Three upright steel posts carry a vacuum pump. Please design the piece that holds one post's foot on the base.

The base is a flat S235 ring, 8 mm thick, 448 mm inside and 610 mm outside. The post's axis is 270 mm from the ring's centre. The post is 24 mm round bar, plain at its foot, and stands directly on the ring's top face, which is your datum.

The post takes 760 N downward and 67 N sideways, the latter up to 384 mm above the datum. Nuts are turned on the post under load, with about 3 Nm of friction, and it must not turn with them. A bent post must be replaceable. The pump stands indoors, and drips of water and oil are likely. We need 360 a year.

The post stands on the ring itself, so this piece only has to keep it upright and stop it turning. A turned S235 collar, welded to the ring, does both. Its bore is 24.5 mm, so a painted post still slides in, and it runs right through.

The side load gives 67 x 384 = 25.7 Nm at the foot. Over a 36 mm high bore that is about 700 N at each end, which is light for steel.

One M8 set screw, 23 mm up, locks the post and lets it out again. Pushed straight against the screw, the moment puts 25.7 / 0.023 = 1.1 kN on it. To resist 3 Nm by friction it needs about 0.9 kN of clamping, well within an M8.

The outside is 46 mm. That gives the screw 10.7 mm of thread and leaves 12 mm of ring outside the collar for the weld. The top edge has a 1 mm chamfer.

The model, in CadQuery:

```python
"""Post socket."""

import cadquery as cq

SOCKET_D = 46
SOCKET_BORE = 24.5
SOCKET_H = 36
SET_SCREW_Z = 23
EDGE = 1

socket = (
    cq.Workplane("XY")
    .circle(SOCKET_D / 2)
    .extrude(SOCKET_H)
    .faces(">Z")
    .edges()
    .chamfer(EDGE)
    .faces(">Z")
    .workplane()
    .hole(SOCKET_BORE)
)

set_screw = (
    cq.Workplane("YZ", origin=(0, 0, SET_SCREW_Z))
    .circle(4)  # M8
    .extrude(SOCKET_D)
)

result = socket.cut(set_screw)
```
